- Softens the upper stop of an air-driven piston, once a cycle.
- It lies in a round seat, 30 mm across, in the piston's crown. The seat's depth will be cut to suit it; up to 2 mm of thickness is available.
- A flat aluminium boss, 26 mm in diameter, meets it on the same axis.
- Full thrust is 2,270 N and stays on while the piston is held up. Elsewhere only 0.6 mm remains before the piston's rim or its guide key meets the housing, so it must not give by more than that.
- Grease and traces of oil, 0 to 60 °C. It must not fall out when the piston is lowered.
- 400 a year, with very little money for tools.

Grease and oil point to nitrile rubber. A flat ring can be cut from sheet with a steel-rule die, the cheapest tool that repeats the shape, and glued into its seat.

The boss presses on the ring between 10 and 26 mm diameter. That is 452 mm², so the thrust gives 2,270/452 = 5 MPa. Rubber hardly changes volume and yields only where it can bulge. At 1.5 mm thick, between two flat faces, it has little free edge: 170 mm² against 452 mm² pressed, a shape factor of 2.7. Grease may let the boss's side slip, which halves that to 1.33. Rubber of 70 Shore A, with a modulus of about 7.4 MPa, then acts like 7.4 × (1 + 2 × 0.53 × 1.33²) = 21 MPa and gives 5/21 × 1.5 = 0.36 mm, which protects the 0.6 mm clearance. At 50 Shore A it could use up all of it, so the sheet must be 70 Shore A.

It still needs some room to spread. The outside is 29 mm, which leaves 0.5 mm all round in the seat, and the 10 mm hole gives room inwards. The ring reaches 1.5 mm past the boss on every side, so the boss's edge always lands on rubber.

The model, in CadQuery:

```python
"""Bumper."""

import cadquery as cq

SEAT_D = 30  # for the bumper
BUMPER_OD, BUMPER_ID, BUMPER_T = SEAT_D - 1, 10, 1.5

bumper = (
    cq.Workplane("XY")
    .circle(BUMPER_OD / 2)
    .circle(BUMPER_ID / 2)
    .extrude(BUMPER_T)
)

result = bumper
```
